Job: the housing of a small peristaltic pump for pesticide, the wall against which rollers pinch the tube. Datum: the rotor's axis, and z = 0 on the bracket that you sit on.

- Rotor: three rollers reaching 20.6 mm from the axis; the whole rotor spans z 3.8 to 23.8, 21 mm in radius at its foot.
- Tube: 9.6 mm outside, 6.4 bore, centred at z 13.75. Its two walls, 3.2 mm together, must be pinched to 2.4. Both ends leave side by side toward +x, 18.2 mm either side of the axis, and slip over barbs that lie from x 24 to 33, where the elbows' bodies begin. They mustn't creep off.
- Gear motor behind the 2 mm bracket: 16 mm pilot standing up to z 2, M3 threads at (0, ±14), peak torque 0.85 N m.
- Cover: underside at z 24, one M3 screw at (28, 0). A rim 45.9 mm across enters the track by 1 mm. Over each end of the tube a tongue 8 mm wide, at x 30 to 31.5, reaches down to z 18.25 and keeps the tube down.

The next pump's axis is 53 mm away in y. Quantity: 16,000 a year.

The rollers reach 20.6 mm and the pinched tube needs 2.4, so the track's radius is 23.0 mm at the tube's mid-height. I mould the cassette in PA6-GF30, stiff enough to back the tube. Draft is kept to 0.6 degrees, because the track's lean changes the pinch: over the 14 mm height of a flattened tube it comes to 0.15 mm.

A wall of 2.7 mm makes the body 51.6 mm wide, which leaves 1.4 mm to the next pump.

The tube leaves through two notches in the end wall. They narrow downward and are 8.4 mm wide at the tube's middle, so they squeeze the 9.6 mm tube onto its barbs. Being open at the top, they need no slides, and a worn tube lifts out.

The floor is 3.5 mm thick, and the rotor turns only 0.3 mm above it. The motor's screws are therefore countersunk. A boss in the end of the horseshoe takes the cover's thread-forming screw.

The part in CadQuery (millimetres):

```python
"""Pump cassette."""

import cadquery as cq

SHUT_OFF = 3  # lean of an edge along which the halves of a mould shut on each other
WALL = 2  # moulded covers
DRAFT = 1
COVE = WALL / 2  # radius of a moulding's inside corners
CLEAR = {2: 2.4, 2.5: 2.9, 3: 3.4, 4: 4.5, 5: 5.5, 6: 6.2}  # clearance hole for each screw
PILOT = 2.5
SUNK_HEAD = 6.72
PUMP_MOTOR_SCREWS = [(0, 14), (0, -14)]
TRACK_R = 23
PUMP_TUBE_D = 9.6
CASSETTE_H = 24
CASSETTE_FLOOR = 3.5
ROLLER_Z = (5.8, 21.7)
PUMP_TUBE_R, PUMP_TUBE_Z, PUMP_LID_SCREW = TRACK_R - PUMP_TUBE_D / 2, sum(ROLLER_Z) / 2, (28, 0)


def level(z):
    return cq.Workplane("XY", origin=(0, 0, z))


def bosses(spots, d, z0, z1, draft=DRAFT):
    """Round bosses, d across at z0."""
    return level(z0).pushPoints(spots).circle(d / 2).extrude(z1 - z0, taper=draft)


CASSETTE_END = 32


def horseshoe(r, end, z0, z1, draft):
    return (
        level(z0)
        .moveTo(0, r)
        .threePointArc((-r, 0), (0, -r))
        .lineTo(end, -r)
        .lineTo(end, r)
        .close()
        .extrude(z1 - z0, taper=draft)
    )


def tube_notches():
    """They squeeze the tube onto its connectors."""
    return (
        level(CASSETTE_H)
        .pushPoints([(CASSETTE_END, -PUMP_TUBE_R), (CASSETTE_END, PUMP_TUBE_R)])
        .rect(8, PUMP_TUBE_D - 0.1)
        .extrude(PUMP_TUBE_Z - PUMP_TUBE_D / 2 - CASSETTE_H, taper=SHUT_OFF)
    )


# the floor's edges and the two upright corners, not the smooth joints at x = 0
track = (
    horseshoe(TRACK_R + 0.1, CASSETTE_END - 2.5, CASSETTE_H, CASSETTE_FLOOR, 0.6)
    .edges()
    .filter(lambda e: e.Center().z < CASSETTE_H - 1 and (abs(e.Center().x) > 1))
    .fillet(COVE)
)

result = (
    horseshoe(TRACK_R + 2.8, CASSETTE_END, CASSETTE_H, 0, 0.6)
    .cut(track)
    .union(bosses([PUMP_LID_SCREW], 6.4, CASSETTE_FLOOR, CASSETTE_H, draft=0.6))
    .cut(tube_notches())
    .cut(bosses([PUMP_LID_SCREW], PILOT + 0.1, CASSETTE_H, CASSETTE_H - 12, draft=0.5))
    .cut(bosses([(0, 0)], 16.2, 0, CASSETTE_FLOOR, draft=-DRAFT))
    .cut(bosses(PUMP_MOTOR_SCREWS, CLEAR[3], 0, CASSETTE_FLOOR, draft=0))
    .cut(bosses(PUMP_MOTOR_SCREWS, SUNK_HEAD, CASSETTE_FLOOR, CASSETTE_FLOOR - 2, draft=45))
)
```
